When a server has no optical drive, this blank closes the drive's mouth. It goes in and out by hand, with 5 to 30 N, and must not fit upside down. Datum: x from the mouth's centreline, y = 0 at the side rails' front ends, z = 0 on the cage below. Millimetres.

- Mouth: x ±64.2, z 1.4 to 11.4, widening at 30 degrees from y 7 to the face at y 8.5; between x ±60 it is open down to z 0. Its sides run back to y -4.4.
- Steel guides behind: inner faces x ±64.5, with windows from y -16.5 to -10, z 4.9 to 9.9.
- It carries a spring-strip shield, 0.2 thick, on a flat at y 6, z 2 to 10.8, with five 1.8 holes 28 apart on z 6.4. The shield's drag is about 3 N.
- UL 94 V-0, facing the aisle.
- 30,000 a year.

Hand removal points to snap arms, moulded in one with the plate in PC-ABS V0. The plate's edge slopes at 30 degrees and stops flush in the mouth.

Each arm is 1.4 mm thick and 9.6 mm high, with its barb 18 mm from the root. The barb reaches x 65.4, so the mouth bends the arm by 1.2 mm. That strains it by 1.5 x 1.4 x 1.2 / 18² = 0.8% and takes 3.3 N. With the barb's back at 45 degrees and friction of 0.3, two arms need 12 N to let go, or 15 N with the shield. The lead-in is 25 degrees, so pushing in is easier.

A grip 24 mm wide stands 6 mm out. Two keys sit low behind the plate, in the open part of the mouth; upside down, they strike the cover above it. Five 1.6 mm studs pass through the shield and are heat-staked to 3 mm heads.

The model, in FreeCAD:

```python
"""Drive blank."""

from math import radians, tan

import FreeCAD as App
import Part
from FreeCAD import Vector

DRAFT = 1
RUNNER_X = 60
TUNNEL = 129  # between the guides' inner faces
CATCH_Y = -10
CATCH_Z = 7.4
FACE_Y, FACE_WALL, ROOT_R = 8.5, 1.5, 0.5
MOUTH, SLOT_Z, SLOT_HEIGHT, FUNNEL, PLAY = 128.4, 6.4, 10, 30, 0.2  # drive slot; its funnel leads a drive in and seats the blank
ARM, ARM_TIP, BARB, BARB_HEIGHT, LEAD_IN, LET_GO = 1.4, -16, 1.4, 4, 25, 45  # snap arms, their barbs and angles
BLANK_WALL, BLANK_BACK, GRIP = 2.5, (120, 8.8), (24, 6)  # the plate is thicker behind the funnel, where it carries the shield
KEY_X, KEY = 57.5, (3, 1.2, 6)  # upside down, the keys strike the bezel over the slot
STAKES, STAKE_PITCH, STAKE_D, STAKE_HEAD = 5, 28, 1.6, (3, 0.7)  # heat stakes that hold the blank's shield
LEAF = 0.2
ARM_X, ARM_ROOT, SHIELD_Y = MOUTH / 2 - PLAY, FACE_Y - FACE_WALL, FACE_Y - BLANK_WALL
SLOT_BOTTOM, SLOT_TOP = SLOT_Z - SLOT_HEIGHT / 2, SLOT_Z + SLOT_HEIGHT / 2


def prism(points, z, height):
    """An outline in x and y, extruded upward from z."""
    wire = Part.makePolygon([Vector(x, y, z) for x, y in points + points[:1]])
    return Part.Face(wire).extrude(Vector(0, 0, height))


def block(x, z, width, height, length):
    """A drafted block, centred on x and z, that runs from the plate's back toward the rear."""
    w, h, draw = width / 2, height / 2, length * tan(radians(DRAFT))
    return Part.makeWedge(
        x - w + draw, ARM_ROOT - length, z - h + draw, z - h, x - w,
        x + w - draw, ARM_ROOT, z + h - draw, z + h, x + w,
    )


def slot(play=0.0, flare=0.0):
    """The drive's mouth, widened by flare. Between two toes it is open to the bezel's lower edge."""
    side, toe = MOUTH / 2 + flare, RUNNER_X - play + flare
    top, bottom = SLOT_TOP - play + flare, SLOT_BOTTOM + play - flare
    half = [(side, top), (side, bottom), (toe, bottom), (toe, 0)]
    return [(-x, z) for x, z in half] + half[::-1]


def slot_wire(y, points):
    """The mouth's outline, closed, at y."""
    return Part.makePolygon([Vector(x, y, z) for x, z in points + points[:1]])


def stake_row(y, diameter, length):
    """A row of cylinders that run from y toward the rear."""
    return [
        Part.makeCylinder(diameter / 2, length, Vector((i - (STAKES - 1) / 2) * STAKE_PITCH, y, SLOT_Z), Vector(0, -1, 0))
        for i in range(STAKES)
    ]


staked = True

# A plate that sits flush in the funnel, with a grip and two snap arms
inner, slant = ARM_X - ARM, (ARM_ROOT - ARM_TIP) * tan(radians(DRAFT / 2))
nose, heel = ARM_TIP + ARM / 2 / tan(radians(LEAD_IN)), CATCH_Y + (TUNNEL / 2 - ARM_X) / tan(radians(LET_GO))
arm = prism(
    [(inner - 1, ARM_ROOT), (inner, ARM_ROOT), (inner + slant, ARM_TIP), (ARM_X - ARM / 2, ARM_TIP), (ARM_X, nose),
     (ARM_X, FACE_Y), (inner - 1, FACE_Y)],
    SLOT_BOTTOM + PLAY,
    SLOT_HEIGHT - 2 * PLAY,
)
root = Vector(inner, ARM_ROOT, SLOT_Z)
arm = arm.makeFillet(ROOT_R, [min(arm.Edges, key=lambda edge: edge.CenterOfMass.distanceToPoint(root))])
# the barb's back meets the front edge of the guide's window
barb = prism(
    [(ARM_X, nose), (ARM_X + BARB, nose + BARB / tan(radians(LEAD_IN))), (ARM_X + BARB, heel - BARB / tan(radians(LET_GO))), (ARM_X, heel)],
    CATCH_Z - BARB_HEIGHT / 2,
    BARB_HEIGHT,
)
key = block(KEY_X, KEY[1] / 2, *KEY)
sides = [arm, barb, key]
sides += [side.mirror(Vector(0, 0, 0), Vector(1, 0, 0)) for side in sides]

plate = Part.makeLoft(
    [
        slot_wire(ARM_ROOT, slot(PLAY)),
        slot_wire(FACE_Y, slot(PLAY, FACE_WALL * tan(radians(FUNNEL)))),
    ],
    True,
    True,
)
back = block(0, SLOT_Z, *BLANK_BACK, ARM_ROOT - SHIELD_Y)

# the grip has round, drafted ends
grip_x, grip_y = (GRIP[0] - FACE_WALL) / 2, FACE_Y + GRIP[1]
grip_r = FACE_WALL / 2
grip_tip = grip_r - GRIP[1] * tan(radians(DRAFT))
grip = Part.makeWedge(
    -grip_x, FACE_Y, SLOT_Z - grip_r, SLOT_Z - grip_tip, -grip_x,
    grip_x, grip_y, SLOT_Z + grip_r, SLOT_Z + grip_tip, grip_x,
)
profile = Part.makePolygon([
    Vector(grip_x, FACE_Y, SLOT_Z),
    Vector(grip_x, grip_y, SLOT_Z),
    Vector(grip_x, grip_y, SLOT_Z + grip_tip),
    Vector(grip_x, FACE_Y, SLOT_Z + grip_r),
    Vector(grip_x, FACE_Y, SLOT_Z),
])
grip_end = Part.Face(profile).revolve(Vector(grip_x, FACE_Y, SLOT_Z), Vector(0, 1, 0), 180)
grip = grip.multiFuse([grip_end, grip_end.mirror(Vector(0, 0, 0), Vector(1, 0, 0))]).removeSplitter()

stakes = stake_row(SHIELD_Y, STAKE_D, LEAF + STAKE_HEAD[1] * (1 if staked else (STAKE_HEAD[0] / STAKE_D) ** 2))
if staked:
    stakes += stake_row(SHIELD_Y - LEAF, *STAKE_HEAD)

result = plate.multiFuse(sides + [back, grip] + stakes).removeSplitter()
Part.show(result)
```
